- The glowing ring of a robot's eye: white when ready, red as a warning. Two a head, 2,000 a year.
- Datum: eye axis and the point where it meets the face's front surface, carried on across the hole; depths backward in mm.
- Face: 2 thick, its front domed to a radius of 1200, with a hole of 62.5. The eye enters from behind, and its front should lie level with the face.
- Shell behind: a bore of 69.6.
- Lamp board: 64 across, its LEDs facing forward, seated at depth 14; two 2.2 tapping screws, 36 apart, from behind.
- Pupil: a dark disc 46.7 across and 2.5 thick, held from the front by two such screws on the same centres.
- The light should look even, with no single LEDs visible.
- Only fingers and wiping load it.

One moulding does four jobs: diffuser, lamp housing, pupil seat and flange. Opal polycarbonate scatters the light and takes the tapping screws.

The visible ring runs from 47 to 62 across, with a quarter millimetre of air in the face's hole. Behind it I hollow the ring out, so its front wall is 1.8, like the floor; a solid ring would look darker and sink as it cooled. The LEDs stand back from it by the depth of a skirt that ends at 14, where the board seats, and that distance blends them.

The pupil lies in the middle on a floor 2.5 down, so it ends flush. A flange of 68 bears on the face's back and fits the shell's bore. It starts 2.5 down, 0.5 more than the face is thick, but at the hole's edge the dome has fallen away by 31.25² / 2400 = 0.4. With its front at the datum, the ring would stand 0.4 proud there and leave less than 0.1 for adhesive. So face and ring must be glued front down on a flat block, one eye at a time, and before the pupil and its screws go in. That sets the ring 0.4 back: its front is then level with the hole's edge, and 0.4 to 0.5 is left for adhesive. But as drawn, the board would then seat at 14.4, not 14, so skirt and posts must be 0.4 shorter: EYE_DEPTH must become 13.6.

Two posts, 36 apart, serve both sets of screws: a pilot hole from each end, meeting halfway. The tool parts at the flange, where the gate mark is hidden.

The model, in CadQuery:

```python
"""Eye ring."""

import cadquery as cq

FACE_T = 2
EYE_D = 62
PUPIL_D = 47
EYE_FIX = 18
EYE_DEPTH, EYE_FLANGE, EYE_BOARD_D, LENS_WALL = 14, 68, 64, 1.8
LAMP_PILOT = 1.9
PIN_DRAFT = 0.6


def lamp_bosses(pitch, top, bottom):
    return (
        cq.Workplane("XY", origin=(0, 0, bottom))
        .pushPoints([(0, -pitch), (0, pitch)])
        .circle(2.4)
        .extrude(top - bottom, taper=-1)
    )


EYE_SEAT = -FACE_T - 0.5
EYE_MIDDLE = (EYE_SEAT - EYE_DEPTH) / 2

outer, inner, floor = EYE_D / 2, PUPIL_D / 2, EYE_SEAT - LENS_WALL
skirt = EYE_BOARD_D / 2
ring = (
    cq.Workplane("XZ")
    .polyline([
        (0, floor), (inner + LENS_WALL, floor), (inner + LENS_WALL + 0.3, -LENS_WALL),
        (outer - LENS_WALL - 0.3, -LENS_WALL), (outer - LENS_WALL + 0.4, floor),
        (skirt - LENS_WALL + 0.2, -EYE_DEPTH), (skirt - 0.2, -EYE_DEPTH), (skirt, floor),
        (EYE_FLANGE / 2, floor), (EYE_FLANGE / 2, EYE_SEAT),
        (outer, EYE_SEAT), (outer - 0.1, 0), (inner + 0.1, 0), (inner, EYE_SEAT), (0, EYE_SEAT),
    ])
    .close()
    .revolve(360, (0, 0, 0), (0, 1, 0))
    .faces(">Z")
    .edges()
    .fillet(0.5)
    .union(lamp_bosses(EYE_FIX, floor, -EYE_DEPTH))
)
for mouth in (EYE_SEAT, -EYE_DEPTH):  # pilots for the screws of pupil and board
    pilots = (
        cq.Workplane("XY", origin=(0, 0, mouth))
        .pushPoints([(0, -EYE_FIX), (0, EYE_FIX)])
        .circle(LAMP_PILOT / 2)
        .extrude(EYE_MIDDLE - mouth, taper=PIN_DRAFT)
    )
    ring = ring.cut(pilots)

result = ring
```
